- A delivery robot's welded frame has two steel bulkheads with facing sides at x = ±137 mm. This part ties them together outside the right drive wheel and carries the servo driver.
- Datum: x from the axle, y from the robot's centreline, z from the floor.
- Bulkheads: lower edge at z = 69.
- Wheel: outer face at y = 200.5; the tyre's top rises to z = 159.
- Outer panel: inside face at y = 218.3.
- Servo driver: 0.45 kg, body 124 x 97 x 31, centred at x = 0, z = 212. It goes in from outside. Its 2 mm end flanges seat at y = 210, with M4 screws 138 x 60 apart.
- The frame carries 100 kg; tub and deck tubes share that load.
- Indoors. 200 a year.

The gap between wheel and panel is 17.8 mm, so the tie has to be flat. It is a 3 mm S235 plate, laser cut and welded between the bulkheads. It lies from y = 207 to 210, 6.5 mm clear of the wheel.

The driver's window is 125.5 x 98.5 mm, 0.75 mm larger than the body on each side. It starts at z = 162.75, so the driver passes over the raised tyre. Four M4 threads are tapped straight into the plate, and the screws are reached by taking off the outer panel.

The plate runs from z = 69 to 274, which leaves a 12.75 mm strip above the driver. Two windows of 40 x 90 beside the driver and one of 220 x 54 below it take out mass. The webs between driver and side windows are 19 mm wide and hold the threads.

The part in build123d (millimetres):

```python
"""Driver plate. Ties the bulkheads outside the right wheel. The servo driver goes through it from outside.

x and z are the robot's; y = 0 is the plate's outer face, 210 from the robot's centreline.
"""

from build123d import *

PLATE = 3
BAY_X = 137  # half length of the drive bay
HOOP_Z = 69
DRIVER_PLATE_TOP = 274
DRIVER_Z, DRIVER, DRIVER_PITCH = 212, (124, 97, 31), (138, 60)  # behind the right centre panel
SIDES = (-1, 1)  # left, right; or front, rear


def grid(pitch, at=(0, 0)):
    """The corners of a hole pattern; two holes if one pitch is 0."""
    return sorted({(at[0] + a * pitch[0] / 2, at[1] + b * pitch[1] / 2) for a in SIDES for b in SIDES})


def block(x, y, z, mode=Mode.ADD):
    """A box between limits."""
    with Locations((sum(x) / 2, sum(y) / 2, sum(z) / 2)):
        Box(abs(x[1] - x[0]), abs(y[1] - y[0]), abs(z[1] - z[0]), mode=mode)


def holes(plane, points, d, reach=10):
    """Round holes that reach to both sides of a plane."""
    with BuildSketch(plane) as outline:
        with Locations(*points):
            Circle(d / 2)
    extrude(outline.sketch, amount=reach, both=True, mode=Mode.SUBTRACT)


def windows(plane, points, size, radius, reach=10):
    with BuildSketch(plane) as outline:
        with Locations(*points):
            RectangleRounded(size[0], size[1], radius)
    extrude(outline.sketch, amount=reach, both=True, mode=Mode.SUBTRACT)


with BuildPart() as plate:
    block((-BAY_X, BAY_X), (-PLATE, 0), (HOOP_Z, DRIVER_PLATE_TOP))
    windows(Plane.XZ, [(0, 120)], (220, 54), 15)
    windows(Plane.XZ, grid((204, 0), (0, DRIVER_Z - 2)), (40, 90), 12)
    windows(Plane.XZ, [(0, DRIVER_Z)], (DRIVER[0] + 1.5, DRIVER[1] + 1.5), 3)
    holes(Plane.XZ, grid(DRIVER_PITCH, (0, DRIVER_Z)), 4)

result = plate.part
```
